The tall backrest hoop of a bicycle has to stand on the frame and come off with a screwdriver or key. Design the piece that each of its two legs stands on.

The frame offers a steel cross tube, 34 mm in diameter. Its axis is the datum. The leg points straight away from that axis, square to it. It is a tube of 16 mm outside and 12 mm inside, and its end is 21 mm from the datum. In its outer wall, 34 mm from the datum, is a 5.5 mm hole for an M5 screw that enters from the bicycle's side.

Each leg brings 400 N down its length and, as the seat also holds it higher up, no more than 22 N m of bending fore and aft. It can also pull upward when someone sits on the seat's nose. Rain gets in. We use 40,000 a year.

I make it a solid pin that fills the leg, with a collar that the leg stands on. The pin is 11.8 mm in diameter, 0.1 mm clear of the leg's bore all round, and reaches 39 mm into it. In bending, 22 N m on its 161 mm³ gives 137 MPa. The end is tapered, so that the leg finds it easily.

The collar is 16 mm across, as wide as the leg, and takes the 400 N on its face. Its underside is notched to the 34 mm cross tube and welded there. The least height left above the tube is 4 mm.

A hole tapped M5 passes right through the pin 13 mm above the collar. The screw there stops the leg from lifting.

At 40,000 a year, cold heading suits the shape: it forms pin and collar from wire with little waste. C10C heads well and welds well. Notch and thread follow in a jig, and the piece is powder-coated with the frame, but with a cap over the pin: a coat of 0.06 to 0.12 mm would take up its 0.1 mm of clearance and clog the thread. As rain gets in, the bare pin is greased before the leg goes on.

The part in FreeCAD (millimetres):

```python
"""Spigot."""

import FreeCAD as App
import Part
from FreeCAD import Vector

CROSS_D = 34
SISSY_D = 16
SISSY_FOOT = 21
SISSY_PIN = 34
SPIGOT_D = 11.8
SPIGOT = [(0, 14), (SISSY_D / 2, 14), (SISSY_D / 2, SISSY_FOOT), (SPIGOT_D / 2, SISSY_FOOT), (SPIGOT_D / 2, 58), (5, 60), (0, 60)]  # the bar stands on its collar

# The cross tube runs along x through the origin
cross_tube = Part.makeCylinder(CROSS_D / 2, 2 * SISSY_D, Vector(-SISSY_D, 0, 0), Vector(1, 0, 0))
pin_hole = Part.makeCylinder(5 / 2, 2 * SPIGOT_D, Vector(-SPIGOT_D, 0, SISSY_PIN), Vector(1, 0, 0))

points = [Vector(x, 0, z) for x, z in SPIGOT]
profile = Part.Face(Part.makePolygon(points + points[:1]))
spigot = profile.revolve(Vector(0, 0, 0), Vector(0, 0, 1), 360)

result = spigot.cut(cross_tube).cut(pin_hole)
Part.show(result)
```
